- A small centrifugal pump, 220 g and 18 W, is mounted on the sheet-metal base of a bench-top chiller. This part lies between the two and damps the pump's vibration.
- Pump foot: a flat flange 38 × 76 mm, 3 mm thick, with 5 mm corners.
- Four screws on a 24 × 64 mm rectangle, centred on the foot, pass through rigid sleeves of 6 mm outside diameter and 6 mm length. The sleeves stand on the base and run through this part and the flange. Washers on top of them keep the flange from lifting.
- The flange must not rattle on its sleeves or under the washers.
- Condensation drips from the pump head, and a leak would run over the base.
- 2,000 a year are needed.

The sleeves fix the height: 6 mm less the 3 mm flange leaves 3 mm for the pad. I make it 4 mm thick when free, so it is squeezed by 1 mm, or 25%. It then pushes the flange up against the washers and takes out the play. A pad of 3 mm or less would leave the flange loose. The screws tighten on the sleeves, so they can't crush the foam further.

The foam is closed-cell, because an open one would soak up the drips and stay wet under the pump.

The outline follows the pump's foot, 38 × 76 mm with 5 mm corners, so the whole flange is carried and nothing sticks out to catch water. The four holes are 6 mm, the size of the sleeves, which therefore hold the pad in place without glue. The flange still touches the washers, so how much vibration reaches the case is to be tested. A flat shape with plain holes is die-cut from sheet in one stroke.

CAD program (CadQuery, mm):

```python
"""Pump pad."""

import cadquery as cq

PUMP_FOOT = (38, 76)
PUMP_HOLES = (24, 64)
PUMP_PAD_FREE = 4
SLEEVE_D = 6


def slab(w, h, r, thickness):
    return cq.Workplane("XY").rect(w, h).extrude(thickness).edges("|Z").fillet(r)


result = (
    slab(*PUMP_FOOT, 5, PUMP_PAD_FREE)
    .faces(">Z")
    .workplane(origin=(0, 0, PUMP_PAD_FREE))
    .rect(*PUMP_HOLES, forConstruction=True)
    .vertices()
    .hole(SLEEVE_D)
)
```
